- Needed: 600 a year, one at each side of a pallet stacker's mast.
- It stiffens the corner where an upright mast channel meets the horizontal root plate of the truck's leg. It also takes an M12 lashing eye for transport.
- Datum: the front edge of the channel's outer face, at the root plate's top.
- The channel's face is 100 mm long from there. The root plate, 12 mm thick, ends 110 mm behind the datum.
- A 12 mm gusset lies against the channel and lands on top of this part. It is cut to suit any height up to 100 mm.
- The eye has a 30 mm collar and a ring 54 mm across; a hook must pass under the ring.
- Loads: a fore-and-aft tilting moment of 3.8 kN m in the channel, shared with the gusset; 2 kN outward at the eye.
- Painted, indoor truck.

A solid block does both jobs: it ties channel to plate, and it is thick enough for a thread. I saw it from flat bar in S235, 110 mm long, 30 mm thick and 70 mm high, and weld it to channel, root plate and gusset.

The length uses all of the root plate behind the datum. If the block took the whole 3.8 kN m alone, its ends would see 3.8 / 0.11 = 35 kN up and down; a shorter block would see more.

The M12 thread runs through the full 30 mm, two and a half diameters, so the 2 kN pull is no issue. It sits 42 mm up, so the ring's lower edge clears the root plate by 15 mm for the hook. It is 70 mm behind the datum, and the collar lies wholly on the block's face. Tapping is the only work after sawing.

The model, in build123d:

```python
"""Mast foot. Stiffens the mast where it meets the leg's root. A screw plugs the hole that takes a lashing eye.

The origin is at mid-thickness, 15 mm outward from the datum on the channel's face; X runs back and Z up.
"""

from build123d import *

UP = (0, 0, 1)
DOWN = (0, 0, -1)
RIGHT = (0, 1, 0)
ROOT_X = (130, 445)
MAST_X = 385
CHANNEL = (100, 50, 14)
MAST_FRONT = MAST_X - CHANNEL[0] / 2
MAST_FOOT, LASHING = (ROOT_X[1] - MAST_FRONT, 30, 70), (70, 42)


def drum(d, length, at=(0, 0, 0), along=UP, mode=Mode.ADD):
    with Locations(Plane(at, z_dir=along)):
        Cylinder(d / 2, length, align=(Align.CENTER, Align.CENTER, Align.MIN), mode=mode)


def drill(d, depth, points, along=DOWN):
    for point in points:
        drum(d, depth, point, along, Mode.SUBTRACT)


def flat_bar(x, y, z):
    with BuildPart() as part:
        Box(x, y, z, align=(Align.MIN, Align.CENTER, Align.MIN))
    return part.part


with BuildPart() as part:
    add(flat_bar(*MAST_FOOT))
    drill(12, MAST_FOOT[1], [(LASHING[0], -MAST_FOOT[1] / 2, LASHING[1])], RIGHT)

result = part.part
```
